This vertical shaft turns a soldering iron below a robot's head. Heights are from the underside of its lower bearing.

- Two bearings, 12 mm bore, at 0 to 8 and 31 to 39 mm.
- Loose spacer sleeves round the shaft, at 8 to 31 mm between the bearings' inner rings and at 39 to 47.5 mm under the pulley.
- A loose collar under the lower bearing, held by a 4 mm cross pin at -6.5 mm; this is the only shoulder.
- Belt pulley, 12 mm bore, at 47.5 to 67.5 mm, with a set screw at 63.5.
- A 1 mm sensor vane on top of the pulley, which must not turn on the shaft.
- A thin M12 x 1 nut, 6 mm high, above the vane, clamps everything and sets the bearings' preload.
- The iron's hub at -149 to -131 mm, gripped by two opposed M4 screws at -137.
- Torque 1.2 N m. The iron's tip is 286 mm below the datum, and side forces there are a few newtons.
- 300 a year.

Torque is no problem: 1.2 N m gives 16 x 1,200 / (π x 12³) = 3.5 MPa. Stiffness decides. A newton sideways at the tip bends the shaft by about 0.036 mm, so I keep the full 12 mm wherever I can and turn no steps.

I use tempered 42CrMo4 bar, bought ground to h6. The bearings fit as it comes, and it can still be threaded, milled and drilled. Cut to 225 mm, it ends flush with the hub below and 1.5 mm above the nut.

The top 8.5 mm is threaded M12 x 1, with a relief 2 mm wide and 10.4 mm in diameter under it. The relief lies inside the pulley, above the bearings.

One flat, 1 mm deep, runs from 59.5 mm to the top. It takes the pulley's set screw and keys the vane. Two opposed flats, 0.5 mm deep and 7 mm long, seat the hub's screws, so they can't slip or raise burrs on the ground surface. The cross pin presses into a 3.98 mm hole.

The part in CadQuery (millimetres):

```python
"""R shaft. Tempered bar, ground h6 as sold, with an M12 x 1 end, and flats for the screws of pulley and hub.

z = 0 lies 37 mm above the underside of the lower bearing.
"""

import cadquery as cq

LEAD_IN = 0.5
DOWEL_HOLE = {3: 2.98, 4: 3.98}


def both(half, middle=0):
    return (middle - half, middle + half)


FLAT = 0.5
PULLEY_GAP = 3
HUB_L = 7.5
FINE_BELT = 9
BEARINGS = {623: (3, 5.2, 10, 4), 684: (4, 5.6, 9, 4), 685: (5, 6.9, 11, 5), 7001: (12, 17.1, 28, 8)}  # bore, inner ring, outside, width
SHAFT_D = 12
BEARING_W, BEARING_GAP, BEARING_PILOT = BEARINGS[7001][3], 23, 2
LOWER_BEARING = BEARING_PILOT - 2 * BEARING_W - BEARING_GAP
CROSS_PIN_Z = LOWER_BEARING - 6.5
LARGE_PULLEY_Z = PULLEY_GAP + HUB_L
VANE_Z = LARGE_PULLEY_Z + FINE_BELT + 3 + 8
SHAFT_ENDS, SHAFT_THREAD, PULLEY_FLAT = (-186, 39), 8.5, VANE_Z - 8
HUB_Z = (137, 155)
HUB_SCREW_Z = 149
HUB_FLAT = both(3.5, SHAFT_ENDS[0] + HUB_SCREW_Z - HUB_Z[0])


def flat(side, depth, zs):
    """A cutter for a flat of the given depth, on the +x or -x side of the shaft."""
    return (
        cq.Workplane("XY", origin=(side * (SHAFT_D - depth), 0, zs[0]))
        .rect(SHAFT_D, 2 * SHAFT_D)
        .extrude(zs[1] - zs[0])
    )


r, (low, high) = SHAFT_D / 2, SHAFT_ENDS
relief = high - SHAFT_THREAD

shaft = (
    cq.Workplane("XZ")
    .polyline([
        (0, low), (r - LEAD_IN, low), (r, low + LEAD_IN),
        (r, relief - 2), (r - 0.8, relief - 2), (r - 0.8, relief), (r, relief),
        (r, high - 0.8), (r - 0.8, high), (0, high),
    ])
    .close()
    .revolve(360, (0, 0, 0), (0, 1, 0))
)

shaft = shaft.cut(flat(1, 2 * FLAT, (PULLEY_FLAT, high)))
for side in (-1, 1):
    shaft = shaft.cut(flat(side, FLAT, HUB_FLAT))

cross_pin = (
    cq.Workplane("XZ")
    .center(0, CROSS_PIN_Z)
    .circle(DOWEL_HOLE[4] / 2)
    .extrude(SHAFT_D, both=True)
)

result = shaft.cut(cross_pin)
```
